Two roof rails of a machine guard run side by side and would sway at their free ends; this part joins them there. Now and then the clamp mechanism below is lifted out by crane, so the part has to come away with hand tools.

The rails are tubes, 50 mm square, with facing sides 1,400 mm apart. Each has one M6 thread in that side, 25 mm below the rail's top. Nothing may stand above the rails. Someone leaning on the guard puts about 500 N along the part, in either direction. It sits indoors over oily machinery. One for each machine, 60 a year.

Push and pull along its length are all this part has to take, so one M6 screw at each end is enough, and it comes off with two screws.

I make it a shallow tray from 2 mm DC01: 1,398 mm long, 60 mm wide and 42 mm deep, with all four edges folded down. The long edges keep the slender strip from buckling when the rails are pushed together. The short edges lie flat against the rails and hold the screw holes, 25 mm below the top.

The tray is 2 mm shorter than the gap between the rails. If it were exactly as long, powder of up to 0.1 mm on each end would make it up to 0.2 mm too long, and it would have to be forced in and out. Now at least 1.8 mm is left once it is coated; the rails give a little at their free ends, and the screws draw them up to it.

The open side faces down. A key reaches the screws from there, oil and dust don't collect inside, and the smooth top lies flush with the rails. Laser cutting and folding need no tools of their own at 60 a year. Powder coating matches the guard.

The model, in build123d:

```python
"""Cross tie. Joins the top rails where the covers end; it comes off for lifting the toggle out."""

from build123d import *

XP, XM, YP, YM, ZP, ZM = (Vector(v) for v in ((1, 0, 0), (-1, 0, 0), (0, 1, 0), (0, -1, 0), (0, 0, 1), (0, 0, -1)))
CUT = Mode.SUBTRACT
CLEAR = {3: 3.4, 4: 4.5, 5: 5.5, 6: 6.6, 8: 9, 10: 11, 12: 13.5, 16: 17.5, 20: 22}  # ISO 273
SHEET = 2
BEND = 2
POST = (50, 50, 6)
SIDE = 750  # inner face of the side covers
CROSS_TIE = (60, 42)
CROSS_TIE_PLAY = 2  # between the rails, so that it goes in and out with its powder on; the screws draw the rails up to it


def facing(at, way):
    return Plane(Vector(at), x_dir=YP if abs(way.X) > 0.5 else XP, z_dir=way)


def half(size):
    return -size / 2, size / 2


def outline(plane, points, r=0):
    with BuildSketch(plane) as sketch:
        area = sum(a[0] * b[1] - a[1] * b[0] for a, b in zip(points, [*points[1:], points[0]]))
        Polygon(*(points if area > 0 else points[::-1]), align=None)
        if r:
            fillet(sketch.vertices(), r)
    return sketch.sketch


def pegs(points, way, d, length, mode=Mode.ADD, end=None):
    """Cylinders, or cones that end at another diameter, from the points along the way."""
    planes = [facing(p, way) for p in points]
    add([Solid.make_cylinder(d / 2, length, p) if end is None else Solid.make_cone(d / 2, end / 2, length, p) for p in planes], mode=mode)


def bend_section(plane, centre, a, b, t, radius=BEND):
    """The section of a bend about centre, from direction a to direction b."""
    mid = (a + b).normalized()
    with BuildSketch(plane) as sketch:
        with BuildLine():
            for r in (radius, radius + t):
                ThreePointArc(*(centre + v * r for v in (a, mid, b)))
            for v in (a, b):
                Line(centre + v * radius, centre + v * (radius + t))
        make_face()
    return sketch.sketch


def tray(plane, points, depth, skip=()):
    """A face in the plane (its corners anticlockwise), with its edges folded back against the plane's normal."""
    points, back = [Vector(p) for p in points], BEND + SHEET
    ways = [(b - a).normalized() for a, b in zip(points, [*points[1:], points[0]])]
    insets = [0 if k in skip else back for k in range(len(points))]
    inner = [p + (ways[k] * insets[k - 1] - ways[k - 1] * insets[k]) / ways[k - 1].cross(ways[k]).Z for k, p in enumerate(points)]
    extrude(outline(plane, [(p.X, p.Y) for p in inner]), SHEET, dir=-plane.z_dir)
    reliefs = [2 * (ways[k - 1].dot(way) > 0.2) for k, way in enumerate(ways)]  # where flanges meet at a blunt corner
    for k, (a, b) in enumerate(zip(inner, [*inner[1:], inner[0]])):
        if k not in skip:
            a, b = a + ways[k] * reliefs[k], b - ways[k] * reliefs[(k + 1) % len(ways)]
            start, end = plane.from_local_coords(a), plane.from_local_coords(b)
            edge = Plane(start, x_dir=(end - start).cross(plane.z_dir), z_dir=start - end)
            sign = 1 if edge.y_dir.dot(plane.z_dir) > 0 else -1
            centre = Vector(0, -sign * back)
            extrude(bend_section(edge, centre, YP * sign, XP, SHEET), (b - a).length, dir=-edge.z_dir)
            extrude(outline(edge, [(BEND, -sign * back), (back, -sign * back), (back, -sign * depth), (BEND, -sign * depth)]), (b - a).length, dir=-edge.z_dir)


def rectangle(us, vs):
    return [(us[0], vs[0]), (us[1], vs[0]), (us[1], vs[1]), (us[0], vs[1])]


w, deep = CROSS_TIE
with BuildPart() as tie:
    tray(Plane.XY, rectangle(half(w), half(2 * (SIDE - POST[0]) - CROSS_TIE_PLAY)), deep)
    pegs([(0, POST[0] - SIDE, -POST[1] / 2)], YP, CLEAR[6], 2 * SIDE, CUT)

result = tie.part
```
